- Covers the raw front edge of a plywood box top, 300 mm long and 15 mm thick, and frames the drawers or door below.
- Similar strips run down both sides of the box. They are 15 mm wide, stand 5 mm forward of the panels and meet this one in 45 degree corners.
- The opening under it is 270 mm wide. Drawers slide out through it with a gap of 1.5 mm, so nothing may hang below the panel's lower face.
- Hands and sleeves brush it daily. There is no load beyond that.
- Dry indoor air; the colour should set the frame off from lighter teak panels.
- 600 a year, without special tooling.

A thin veneer would hide the plywood too, but its edges would chip where hands pass. I use solid teak, 15 mm wide and 5 mm thick, with the grain along its length and a dark tinted oil.

The back stays flat over the full 15 mm, so that the whole panel edge is a glue face, and it is masked from the oil. Both ends are mitred: 300 mm long at the outer edge, 270 mm at the inner one, in line with the opening. The front edges are rounded, 4 mm toward the opening and 1.5 mm outside. One strip section is planed and rounded in long lengths, then sawn to its mitres.

The model, in FreeCAD:

```python
"""Top lipping, drawn upside down: glue face on z = 0, upper (outer) edge on y = 0, y down toward the opening."""

import FreeCAD as App
import Part
from FreeCAD import Vector

PANEL = 15
BOX, FRONT_Y = 300, 5  # the lippings stand FRONT_Y proud of the panels and fronts
LIPPING_R_IN, LIPPING_R_OUT = 4, 1.5
BOTH = (-1, 1)
length = BOX
mitred = BOTH


def top_edges(shape, y):
    """Edges of the upper face that run along X at the given y."""
    return [
        edge
        for edge in shape.Edges
        if all(
            abs(v.Y - y) < 1e-5 and abs(v.Z - FRONT_Y) < 1e-5 for v in edge.Vertexes
        )
    ]


points = [Vector(-length / 2, 0, 0), Vector(length / 2, 0, 0)] + [
    Vector(end * (length / 2 - PANEL * (end in mitred)), PANEL, 0) for end in (1, -1)
]
outline = Part.makePolygon(points + points[:1])
strip = Part.Face(outline).extrude(Vector(0, 0, FRONT_Y))
strip = strip.makeFillet(LIPPING_R_OUT, top_edges(strip, 0))
strip = strip.makeFillet(LIPPING_R_IN, top_edges(strip, PANEL))

result = strip
Part.show(result)
```
